A hollow guard beside a conveyor belt has an outer and an inner steel wall, and this part closes the top and both sloping ends. Measure x inward from the guard's outer face, y from its middle and z from the ground. The outer wall is 1.52 thick, and the inner wall's far face is at x = 30. The ends slope from y = ±376, z = 539.5 to y = ±344, z = 590. A light bar, 544 long, fills x = 12 to 30 in the top's middle. Two light-beam sensors look out at the inner top edge at y = ±305, each taking 20 along y and x = 20 to 30. All three go in after welding and painting. Under the light bar the inner wall stops at z = 576, and at each sensor a slot 21 wide cuts it down to its foot. This foot, a ledge at z = 537 to 538.5, is welded to the outer wall and screwed down at y = ±385. Parcels push the guard outward with 250 N. Two per robot make 800 a year.

Top and ends form one continuous ribbon, so I make them from a single strip of 1.52 mm DC01 with two bends. Three pieces would add two seams to weld and dress, just where hands and parcels touch.

The strip is 28.5 wide: it starts behind the outer wall and ends flush with the inner one. Welded to both, it closes the section toward the ends. Along the light bar it meets only the outer wall, so there the section is open at the top and twists more easily, and the ledge alone ties the walls together. As a beam between the ledge's screws, 770 apart, the guard still bears the parcel's push: 250 x 770 / 4 = 48,100 N mm, over walls 28.5 apart, puts 1,690 N into each. That is under 30 MPa in the inner wall's 39 x 1.52. At a sensor's slot only the ledge, 25.4 x 1.52, is left beside the outer wall: a push next to the slot bends it by 250 x 680 x 90 / 770 = 19,900 N mm, which is 122 MPa even without the outer wall's help. Parcels also push above the ledge, and bend the free wall over it: at its top by 250 x 38 = 9,500 N mm, which along a parcel's side of 260 makes 95 MPa. The outer wall, screwed to the deck at its foot, takes up that twist. DC01 yields at about 140 or more.

The openings for light bar and sensors are notches open toward the inner edge, not windows, because the units reach the edge themselves. The long one is 545 x 18.3, the short ones 21 x 10.5, so each unit has half a millimetre of play on each side, but the light bar only 0.3 at its back; paint takes about 0.1 of either. Beside the light bar 10 mm of strip remain, enough to join both ends. Edges are brushed before bending.

The model, in FreeCAD:

```python
"""Guard cap. x = 0 is the guard's outer face, and inward is -x here; y and z are the brief's."""

import math

import FreeCAD as App
import Part
from FreeCAD import Vector

THIN = 1.52
SHEET = 3.04
BELT_Z = 540
BELT_T = 1.5
ROLLER_D = 67
NOSE_R = ROLLER_D / 2 + BELT_T
ROLLER_Z = BELT_Z - NOSE_R
SIDE_TOP = NOSE_R - SHEET
GUARD_T = 30
GUARD_TOP = 590
GUARD_TOP_Y = 344
GUARD_FOOT_Y = 376
LINER_Z = ROLLER_Z + SIDE_TOP
BAR_L = 544
BAR_W = 18
BEAM_Y = 305
BEAM_W = 20
X = Vector(1, 0, 0)
Y = Vector(0, 1, 0)
Z = Vector(0, 0, 1)


def strip(points, t, r):
    """Section of bent sheet: t thick on the left of the points, with inside radius r."""
    line = [Vector(*p) for p in points]
    ways = [(b - a).normalize() for a, b in zip(line, line[1:])]
    left = [Z.cross(w) for w in (ways[0], *ways, ways[-1])]
    other = [p + (a + b) * (t / (1 + a.dot(b))) for p, a, b in zip(line, left, left[1:])]

    # Each corner with its radius; the ends stay sharp
    turns = [a.cross(b).z > 0 for a, b in zip(ways, ways[1:])]
    line_r = [0, *(r + t if turn else r for turn in turns), 0]
    other_r = [0, *(r if turn else r + t for turn in turns), 0]
    outline = list(zip(line, line_r)) + list(zip(other, other_r))[::-1]

    edges = []
    last = line[0]
    for (a, _), (p, radius), (b, _) in zip(outline, outline[1:], outline[2:] + outline[:1]):
        if radius:
            u = (a - p).normalize()
            v = (b - p).normalize()
            half = u.getAngle(v) / 2
            start = p + u * (radius / math.tan(half))
            end = p + v * (radius / math.tan(half))
            middle = p + (u + v).normalize() * (radius / math.sin(half) - radius)
            edges.append(Part.LineSegment(last, start).toShape())
            edges.append(Part.Arc(start, middle, end).toShape())
            last = end
        else:
            edges.append(Part.LineSegment(last, p).toShape())
            last = p
    edges.append(Part.LineSegment(last, line[0]).toShape())
    return Part.Face(Part.Wire(edges))


def notch(dx, dy, y=0):
    """Cutter through the top sheet, dx by dy about the guard's inner face and y."""
    return Part.makeBox(dx, dy, 3 * THIN, Vector(-GUARD_T - dx / 2, y - dy / 2, GUARD_TOP - 2 * THIN))


LEDGE_Z = LINER_Z + THIN
CAP_LINE = [(GUARD_FOOT_Y, LEDGE_Z + 1), (GUARD_TOP_Y, GUARD_TOP), (-GUARD_TOP_Y, GUARD_TOP), (-GUARD_FOOT_Y, LEDGE_Z + 1)]

section = strip(CAP_LINE, THIN, THIN)
section.Placement = App.Placement(Vector(-GUARD_T, 0, 0), App.Rotation(Y, Z, X))
cap = section.extrude(X * (GUARD_T - THIN))
cap = cap.cut([
    notch(2 * BAR_W + 0.6, BAR_L + 1),
    notch(21, BEAM_W + 1, BEAM_Y),
    notch(21, BEAM_W + 1, -BEAM_Y),
])

result = cap.removeSplitter()
Part.show(result)
```
